Each of the two rollers in our floor robot needs a shaft through its middle. Both should use the same one: 100,000 a year.

Datum is the floor of the drive socket. The roller, moulded round the shaft, starts about 1 mm from there and ends at 185 mm at most. One roller is rigid plastic; the other is soft rubber and adds no stiffness. The soft one's drive and end flange are plastic pieces pressed on the shaft. From 188 mm the shaft turns in a plastic cap, bored to suit, whose floor is at 195.1 mm. Bristle holes in one roller come within 3.5 mm of the axis and must not break through to the shaft.

When a cord jams a roller, up to 28 N pulls at mid-span, with the supports 188 mm apart, and 0.19 N m twists it. The roller must not bend by more than 1.1 mm, or it rubs on its housing. Top speed is 1,600 rpm. It meets damp floors and wound-up hair.

Bending decides the diameter. At 5 mm the shaft sags 28 × 188³ / (48 × 193,000 × 30.7) = 0.65 mm in a jam. At 3 mm it would sag 5 mm and the soft roller would rub. 5 mm also leaves 1 mm of plastic under the bristle holes.

The length is 194.5 mm, so 0.6 mm of end play remains between socket and cap.

It is a plain rod of stainless steel 304, because damp would rust the journal. With no step or groove it needs no turning: it is cut from drawn bar, and a double-end chamfering machine gives both ends a 0.3 mm chamfer to enter the cap easily. It is knurled where the roller grips it and left smooth where it runs in the cap.

CAD program (build123d, mm):

```python
"""Roller shaft. Along x, from the drive socket toward the cap; the socket's floor is at x = -91.8. It is knurled wherever a roller is moulded or pressed on it; the knurl isn't drawn."""

from build123d import *

LEAD = 0.3
SHAFT_D = 5
SHAFT_X = (-91.5, 103)


def poly(points, r=0, corners=None):
    """With r, all its corners are rounded, or those of the given numbers."""
    turn = sum(a[0] * b[1] - a[1] * b[0] for a, b in zip(points, [*points[1:], points[0]]))
    with BuildSketch() as sketch:
        Polygon(*(points if turn > 0 else points[::-1]), align=None)
        if r:
            fillet([sketch.vertices().sort_by_distance((*points[k], 0))[0] for k in corners or range(len(points))], r)
    return sketch.sketch


def turned(profile):
    """A solid of revolution about z, from its (radius, z) corners or a sketch of them."""
    return Solid.revolve(Plane.XZ.location * (poly(profile) if isinstance(profile, list) else profile).face(), 360, Axis.Z)


def rod(d, z0, z1, lead=0.2):
    return turned([(0, z0), (d / 2 - lead, z0), (d / 2, z0 + lead), (d / 2, z1 - lead), (d / 2 - lead, z1), (0, z1)])


with BuildPart() as shaft:
    add(Plane.YZ.location * rod(SHAFT_D, *SHAFT_X, LEAD))

result = shaft.part
```
